- Ties the floor, deck and two side plates of a sprayer drone's body together, beside the battery.
- Datum: the member's centre, x across the body, z up.
- Floor and deck lie at z = ±27.5. Each is held by M4 screws at x = ±40 and ±122.
- Side plates lie at x = ±136. Each is held by M4 screws at z = ±9.
- Six 6 mm battery leads pass at x = ±15 to ±28, z = 5. Drive leads pass between x = ±94 and ±112, near z = 13.
- Full thrust puts 150 N upward on each end. At worst the member also takes 45 N m of bending in its own plane.
- Damp air with traces of fertiliser.
- 600 a year.

The part must keep two thin plates apart, take threads on all four edges and let wires through. A flat 8 mm plate of 6061-T6 does all three: laser-cut to 272 x 55 mm, then drilled and tapped.

Three windows leave 6 mm rails. The bending puts 45,000/49 = 918 N in each rail, or 19 MPa. Shear bends the rails across a 68 mm window and adds about 53 MPa, far below yield. The 7 mm window corners ease the stress there.

The posts between windows are 14 mm wide and centred on x = ±40, because the M4 holes run 12 mm deep, twice a rail's height. The end posts are 21 mm wide. There the holes from above and below stop about 4 mm short of those from the side. The 8 mm thickness leaves 2 mm beside each thread.

The part in build123d (millimetres):

```python
"""Cross member, drawn lying flat: y here is the brief's z, and the origin lies in the middle of one face, 4 mm from the member's centre."""

import math
from build123d import *

FRAME_GAP = 55
BEAM_HALF = 136
BEAM_T = 8
BEAM_RAIL = 6
BEAM_END_SCREW = 9
BEAM_SCREW_X, BEAM_WINDOWS, BEAM_WINDOW_R = (40, 122), ((-115, -47), (-33, 33), (47, 115)), 7
PITCH = {3: 0.5, 4: 0.7, 5: 0.8, 6: 1.0, 8: 1.25, 10: 1.5, 12: 1.75}
DOWN = (Align.CENTER, Align.CENTER, Align.MAX)


def facing(at, way):
    """A place whose +z points along way."""
    return Plane(Vector(at), z_dir=Vector(way)).location


def outline(corners, inset=0.0):
    """A face from corners (x, y, radius), given counter-clockwise, with every side moved inward by inset."""
    points = [Vector(c[0], c[1]) for c in corners]
    edges, ends = [], []
    for k, point in enumerate(points):
        a, b = (point - points[k - 1]).normalized(), (points[(k + 1) % len(points)] - point).normalized()
        turn = math.atan2(a.cross(b).Z, a.dot(b))
        inward = Vector(-(a + b).Y, (a + b).X).normalized()
        point = point + inward * inset / math.cos(turn / 2)
        radius = corners[k][2] - math.copysign(1, turn) * inset if len(corners[k]) > 2 else 0
        reach = max(radius, 0) * math.tan(abs(turn) / 2)
        ends.append((point - a * reach, point + inward * math.copysign(radius, turn) * (1 / math.cos(turn / 2) - 1), point + b * reach))
    for (start, middle, end), (following, _, _) in zip(ends, ends[1:] + ends[:1]):
        if (end - start).length > 1e-6:
            edges.append(Edge.make_three_point_arc(start, middle, end))
        if (following - end).length > 1e-6:
            edges.append(Edge.make_line(end, following))
    return Face(Wire(edges))


def oblong(x0, y0, x1, y1, radius, inset=0.0):
    return outline([(x0, y0, radius), (x1, y0, radius), (x1, y1, radius), (x0, y1, radius)], inset)


def bore(d, depth, *places):
    """Holes that run down from each place."""
    with Locations(*places):
        Cylinder(d / 2, depth, align=DOWN, mode=Mode.SUBTRACT)


def tap(d, depth, *places):
    """Blind threads that run down from each place; the core hole is three pitches deeper."""
    bore(d, depth, *places)
    bore(round(d - PITCH[d], 1), depth + 3 * PITCH[d], *places)


def beam_plan():
    with BuildSketch() as beam:
        RectangleRounded(2 * BEAM_HALF, FRAME_GAP, 2)
        for x0, x1 in BEAM_WINDOWS:
            add(oblong(x0, BEAM_RAIL - FRAME_GAP / 2, x1, FRAME_GAP / 2 - BEAM_RAIL, BEAM_WINDOW_R), mode=Mode.SUBTRACT)
    return beam.sketch


BEAM_TAPS = [facing((s * x, e * FRAME_GAP / 2, BEAM_T / 2), (0, e, 0)) for x in BEAM_SCREW_X for s in (-1, 1) for e in (-1, 1)]
BEAM_TAPS += [facing((s * BEAM_HALF, e * BEAM_END_SCREW, BEAM_T / 2), (s, 0, 0)) for s in (-1, 1) for e in (-1, 1)]

with BuildPart() as beam:
    extrude(beam_plan(), BEAM_T, dir=(0, 0, 1))
    tap(4, 10, *BEAM_TAPS)

result = beam.part
```
